In a robot's wrist, a bevel gear is carried by a steel nose that bolts to the wrist housing. How deep the nose sits sets the gear's backlash. Hardening scatters the teeth, so the fitter measures each wrist and corrects the depth with your part.

The housing's face has a 69 mm bore, which takes the nose's spigot. The nose's flange is 84 mm across. Six M3 screws on a 75.5 mm circle, evenly spaced, pull it home. The gap between the two faces is 0.5 mm by design, and must be adjustable by 0.1 mm either way.

The gear has 33 teeth of module 2 and meshes with 21. Backlash should be held to a few hundredths. One is fitted per robot, 1,500 a year, in an oily joint.

Only the thickness does any work here, so the piece is a plain ring cut from rolled shim stock, which comes at a close gauge. Stainless 304 needs no coating, which would spoil the thickness.

The drawn ring is 0.5 mm, the middle of a set from 0.4 to 0.6 mm in steps of 0.02. Moving this gear by one step changes the backlash by 2 × 0.02 × tan 20° × sin 57.5° = 0.012 mm, fine enough for the target.

The bore is 69.2 mm, to slip over the spigot, and the outside 83 mm, so that the edge stays 0.5 mm inside the flange. The six holes are 3.4 mm. They leave 1.4 mm of metal inside and 2 mm outside, so the screws clamp on a closed ring and not on open slots.

The model, in FreeCAD:

```python
"""Nose shim."""

import math
import FreeCAD as App
import Part
from FreeCAD import Vector

WRIST_HALF = 42
SHIM = 0.5  # behind each bevel gear, picked from 0.4 to 0.6 in steps of 0.02 to close the backlash to 0.03 at the tightest tooth
CLEAR = {3: 3.4, 4: 4.5, 5: 5.5, 6: 6.6, 8: 9, 10: 11, 16: 18}


def polar(radius, angle, z=0):
    return Vector(radius * math.cos(math.radians(angle)), radius * math.sin(math.radians(angle)), z)


def ring(count, circle, start=0):
    """Points evenly spaced on a pitch circle."""
    return [polar(circle / 2, start + 360 * k / count) for k in range(count)]


def bolt_ring(bore, outside, points, size, t):
    holes = [Part.makeCylinder(CLEAR[size] / 2, t, p) for p in points]
    return Part.makeCylinder(outside / 2, t).cut([Part.makeCylinder(bore / 2, t), *holes])


NOSE_BOLTS = (6, 75.5)
t = SHIM

result = bolt_ring(69.2, 2 * WRIST_HALF - 1, ring(*NOSE_BOLTS), 3, t)
Part.show(result)
```
